On each side of a rover, three parallel 20 mm slotted rails must be tied into one stiff edge. Take the datum on the inner rail's centreline, midway between two mast posts. The inner rail and a 310 mm long sill, 30 mm further out, lie on top of the part. A third rail, 50 mm out, lies beneath it and runs from 138 mm ahead of the datum to 162 mm behind. The mast posts stand on the sill 115 mm ahead and behind, and their M5 screws come up through part and sill. A side jolt on the mast loads the sill with up to 240 N vertically. The left and right sides mirror each other. We need 40 a year, for outdoor use.

The rails' faces lie in two planes 3 mm apart, the two sides of one sheet, so a flat plate does the job without a bend. It is laser-cut from 3 mm 5052-H32 and anodised. At 310 x 70 mm it covers the sill's length and the full width of all three rails.

A downward load is the worst: it pulls the plate away from the inner rail's edge, so that the plate hangs on that rail's two screws, 30 mm from the load. Let one screw take it all, through a strip 60 mm wide less the 5.5 mm hole. That is 240 x 30 = 7.2 N m on a section of 54.5 x 3² / 6 = 82 mm³, or about 88 MPa, even if the outer rail gives no help. 5052-H32 yields at 160 MPa or more, so 3 mm is enough.

The 5.5 mm holes stand in three rows: two for the inner rail, two for the post screws and four, 86 mm apart, for the outer rail. With no bend and no countersink, the plate can be turned over, so one part serves both sides.

The model, in CadQuery:

```python
"""Wing plate. Ties deck rail (the inner one), mast sill and bay rail (the outer one) together.

y runs outward from the deck rail's middle, and x rearward from a point 23 mm ahead of the middle between the mast posts.
"""

import cadquery as cq

SIDES = (-1, 1)
CLEAR = {3: 3.4, 4: 4.5, 5: 5.5, 6: 6.6, 8: 9.0}
SHEET = 3
BAR = 20
DECK_RAIL_Y = 110
POST_Y = 140
BAY_Y = 160
BAY_X = 35
WING_BAY_X, WING_RAIL_X = [BAY_X + 86 * k for k in (-1.5, -0.5, 0.5, 1.5)], (-70, 140)
MAST_X = 23
POST_SPAN = 230
SILL_L = 310
POST_X = [MAST_X + s * POST_SPAN / 2 for s in SIDES]

sill, bay = POST_Y - DECK_RAIL_Y, BAY_Y - DECK_RAIL_Y
plate = (
    cq.Workplane("XY", origin=(MAST_X, bay / 2, 0))
    .box(SILL_L, bay + BAR, SHEET, centered=(True, True, False))
    .edges("|Z")
    .fillet(2)
    .faces(">Z")
    .workplane(origin=(0, 0, 0))
    .pushPoints([(x, 0) for x in WING_RAIL_X] + [(x, sill) for x in POST_X] + [(x, bay) for x in WING_BAY_X])
    .hole(CLEAR[5])
)

result = plate
```
